A 16 mm steel hatch covers the motors of a die cart and has to carry the die as well. It spans 720 mm between the inner faces of two beams, and needs ribs across its underside, 160 mm apart. One foot of a die, 200 mm wide, can press on it with 123 kN anywhere, even straight over one rib. A cable conduit crosses under the ribs with its top 69.8 mm below the plate. The hatch is lifted out for service, so the ribs must drop between the beams without catching. Thirty carts a year with four ribs each makes 120.

The conduit limits the depth, so strength has to come from thickness. The rib is 65 mm deep, which leaves almost 5 mm over the conduit, and 25 mm thick, laser-cut from S355.

A foot centred on one rib puts about 84 kN on it; the plate passes the rest to its neighbours. That is 84 kN × (720/4 − 200/8) mm = 13 kN m. Rib and 160 mm of plate together have a modulus of 39 cm³, so the stress is about 330 MPa against a yield of 345. It holds, but with little margin, and the first hatch should be proof-loaded.

The rib is 712 mm long, 4 mm short of the beam at each end. Its lower corners are cut away 40 mm along and 25 mm up, where bending is small, which guides the hatch in.

CAD program (CadQuery, mm):

```python
"""Hatch rib."""

import cadquery as cq

BEAM_X = 450
BEAM_W = 180
BEAM_IN = BEAM_X - BEAM_W / 2
SNIPE = 20
CENTRE_SPAN = 2 * BEAM_IN
HATCH_GAP = 2
HATCH_RIB = (65, 25)
RIB_L = CENTRE_SPAN - 4 * HATCH_GAP


def both_halves(*corners):
    """The corners of the right half of an outline, followed by those of the left."""
    return [*corners, *((-x, y) for x, y in reversed(corners))]


def rib_outline(height):
    return both_halves((RIB_L / 2 - 2 * SNIPE, -height), (RIB_L / 2, -2 * SNIPE), (RIB_L / 2, 0))


rib = cq.Workplane("XY").polyline(rib_outline(HATCH_RIB[0])).close().extrude(HATCH_RIB[1])

result = rib
```
